The cross-axis motor of a benchtop robot sticks out through the back of its hollow beam. It gets hot, and the opening round it shows live connections. A cover is needed.

Datum: the motor's axis on the beam's flat back face; x along the beam, y up.

- Motor: 56.4 mm square, standing 18.5 mm out of the face.
- Opening: 68 mm along x, 62 mm along y.
- Beam: the face ends at y = ±51. M4 threads, 8 mm deep, at x = 0, y = ±43.
- The cover must not touch the motor, and must come off with one hand tool.
- It carries no load beyond a knock in handling. Indoor use, in view of the operator.
- 300 a year.

At 300 a year a folded sheet cover needs no tool of its own, where a moulded one would. I use 1.5 mm DC01, laser-cut, bent and powder coated.

The box is 74 × 66 mm outside and 28 mm high. Inside it measures 71 × 63 mm, so it covers the opening and leaves at least 3.3 mm at the motor's sides and 8 mm behind it. Two flanges run out to y = ±50, just inside the beam's edges, and each takes one M4 button screw.

The end walls stop 0.5 mm short of the beam, so the flanges alone seat and the cover can't rock on a wall. The four corners are left open by small reliefs. The walls then fold without tearing, and no welding or grinding is needed.

CAD program (CadQuery, mm):

```python
"""X motor hood. ."""

import cadquery as cq

SIDES = (-1, 1)
CLEARANCE = {3: 3.4, 4: 4.5, 5: 5.5, 6: 6.6, 8: 9, 10: 11}
SHEET, BEND_R = 1.5, 1.5
BEAM_V = 51
X_HOOD = (74, 66, 28)
X_HOOD_SCREW_V = 43

u, v, h, clear = X_HOOD[0] / 2, X_HOOD[1] / 2, X_HOOD[2], SHEET + BEND_R + 0.5

# top, two walls and the flanges that are screwed down
flanged = (
    cq.Workplane("YZ")
    .polyline([
        (BEAM_V - 1, SHEET), (v, SHEET), (v, h), (-v, h), (-v, SHEET), (1 - BEAM_V, SHEET),
        (1 - BEAM_V, 0), (SHEET - v, 0), (SHEET - v, h - SHEET),
        (v - SHEET, h - SHEET), (v - SHEET, 0), (BEAM_V - 1, 0),
    ])
    .close()
    .extrude(u - clear, both=True)
    .edges("|X").edges(">>Z[1] or >>Z[2]").edges("not (<Y or >Y)").fillet(BEND_R)
    .edges("|X").edges("<Z or >Z").edges("not (<Y or >Y)").fillet(BEND_R + SHEET)
)

# top and the other two walls
walls = (
    cq.Workplane("XZ")
    .polyline([
        (u, 0.5), (u, h), (-u, h), (-u, 0.5),
        (SHEET - u, 0.5), (SHEET - u, h - SHEET), (u - SHEET, h - SHEET), (u - SHEET, 0.5),
    ])
    .close()
    .extrude(v - clear, both=True)
    .edges("|Y").edges(">>Z[1]").fillet(BEND_R)
    .edges("|Y").edges(">Z").fillet(BEND_R + SHEET)
)

screw_holes = (
    cq.Workplane("XY")
    .pushPoints([(0, s * X_HOOD_SCREW_V) for s in SIDES])
    .circle(CLEARANCE[4] / 2)
    .extrude(SHEET)
)

result = flanged.union(walls).cut(screw_holes)
```
